A fixed guard is needed over the spinning blades of a robotic mower, to let grass in and keep fingers and toes out. Heights count from the blades' underside, on the spindle's axis. The blades sweep a 220 mm circle; the disc above them has a radius of 92 mm and reaches up to 8.7 mm. The guard is clamped between a metal rim at 15.5 mm and the motor cup's floor at 18 mm, from 29 to 32.3 mm radius. At the highest cut the tub's floor comes down to 13.5 mm, outside a radius of 37 mm. A stone may catch the guard's lowest edge with the mower's whole push, 50 N. It works in wet grass, and 20,000 are needed a year.

Between disc and tub there are only 4.8 mm, so the roof is 2.5 mm thick and lies from 10 to 12.5 mm. That leaves 1.3 mm below and 1 mm above. At the centre it steps up to a 2.5 mm ring that fills the clamp.

The skirt ends in 60 teeth that reach 8 mm below the blades. Their gaps are about 8 mm, and they stand 5.5 mm outside the blades' tips.

A bare tooth of 2.3 x 4.4 mm would see 50 x 10 / 3.88 = 129 MPa at its root when a stone catches its tip, and would break. So each has a 3 mm gusset outside, out to a radius of 121.5 mm. The worst section then lies about 3 mm above the tip, at about 45 MPa, which glass-filled PP can bear. Moulding forms the whole comb in one shot, and PP takes up no water from wet grass.

The model, in FreeCAD:

```python
"""Shield."""

import math
import FreeCAD as App
import Part
from FreeCAD import Vector

SHIELD_R = 118
CUP_Z = 18
SHIELD_TEETH, TOOTH_R, TOOTH_W, TOOTH_Z = 60, SHIELD_R - 1.3, 4.4, -8  # a comb that reaches below the blades, with gaps of 8
GUSSET_T, GUSSET_R, GUSSET_TOP = 3, 121.5, 11  # a gusset outside each tooth runs from its tip up the skirt
SHIELD_GATE = Vector(GUSSET_R, 0, 2)  # a flat land on the rear gusset
PLATE_D = 64.6
PLATE_LAND = 29
PLATE_T = 2.5
PLATE_Z = CUP_Z - PLATE_T


def outline(corners):
    """A wire from corners (x, y) or (x, y, radius)."""
    points, edges, ends = [Vector(c[0], c[1], 0) for c in corners], [], []
    for k, p in enumerate(points):
        a = (p - points[k - 1]).normalize()
        b = (points[(k + 1) % len(points)] - p).normalize()
        r = corners[k][2] if len(corners[k]) > 2 else 0
        half = a.getAngle(b) / 2
        back = r * math.tan(half)
        middle = p + (b - a).normalize() * (r / math.cos(half) - r)
        ends.append((p - a * back, middle, p + b * back, r))
    for (start, middle, end, r), following in zip(ends, ends[1:] + ends[:1]):
        if r:
            edges.append(Part.Arc(start, middle, end).toShape())
        edges.append(Part.LineSegment(end, following[0]).toShape())
    return Part.Wire(edges)


def oblong(x, y, length, width, r=0):
    return [(x + a * length / 2, y + b * width / 2, r) for a, b in ((-1, -1), (1, -1), (1, 1), (-1, 1))]


def section(points):
    """Half a section (radius, z), to be revolved about z."""
    return Part.Face(outline(points).rotated(Vector(0, 0, 0), Vector(1, 0, 0), 90))


def shield_section():
    under = [(PLATE_LAND + 0.2, PLATE_Z), (PLATE_D / 2 + 0.6, PLATE_Z, 0.7), (PLATE_D / 2 + 1.3, 10, 3), (SHIELD_R - 5.5, 10, 1.3), (SHIELD_R - 2.5, 2)]
    over = [(PLATE_LAND + 0.2, CUP_Z), (PLATE_D / 2 + 2.8, CUP_Z, 2), (PLATE_D / 2 + 3.8, 12.5, 1.3), (SHIELD_R - 3.6, 12.5, 3.8), (SHIELD_R, 2)]
    return section(under + over[::-1])


def tooth():
    """A tooth that narrows toward its tip."""
    inset = (2 - TOOTH_Z) * math.tan(math.radians(1.5))
    root = outline(oblong(TOOTH_R, 0, 2.3, TOOTH_W, 0.6))
    tip = outline(oblong(TOOTH_R, 0, 2.3 - 2 * inset, TOOTH_W - 2 * inset, 0.6 - inset))
    return Part.makeLoft([tip.translated(Vector(0, 0, TOOTH_Z)), root.translated(Vector(0, 0, 2))], True, True)


def tooth_gusset():
    """Backs its tooth against a stone or root that passes under the bumper."""
    # thickest at z 2, with a draft of 1 degree both up and down
    low, high = TOOTH_Z - 1, GUSSET_TOP + 1
    levels = [(z, GUSSET_T / 2 - abs(z - 2) * math.tan(math.radians(1))) for z in (low, 2, high)]
    points = [Vector(SHIELD_R - 5, y, z) for z, y in levels] + [Vector(SHIELD_R - 5, -y, z) for z, y in levels[::-1]]
    rib = Part.Face(Part.makePolygon(points + points[:1])).extrude(Vector(GUSSET_R + 6 - SHIELD_R, 0, 0))
    profile = section([(TOOTH_R, TOOTH_Z), (GUSSET_R, 1.5), (GUSSET_R, 3), (SHIELD_R - 4, GUSSET_TOP), (TOOTH_R, 2)])
    side = profile.translated(Vector(0, -GUSSET_T, 0)).extrude(Vector(0, 2 * GUSSET_T, 0))
    return rib.common(side)


def make_shield():
    """Its comb lets grass in, and keeps fingers and toes from the blades' tips at every height."""
    shield = shield_section().revolve(Vector(0, 0, 0), Vector(0, 0, 1), 360)
    backed_tooth = tooth().fuse(tooth_gusset()).removeSplitter()
    teeth = [backed_tooth.rotated(Vector(0, 0, 0), Vector(0, 0, 1), 360 * k / SHIELD_TEETH) for k in range(SHIELD_TEETH)]
    shield = shield.multiFuse(teeth).removeSplitter()
    gate_land = Part.makeBox(2, 5, 3, SHIELD_GATE + Vector(-2, -2.5, 0))
    return shield.fuse(gate_land).removeSplitter()


result = make_shield()
Part.show(result)
```
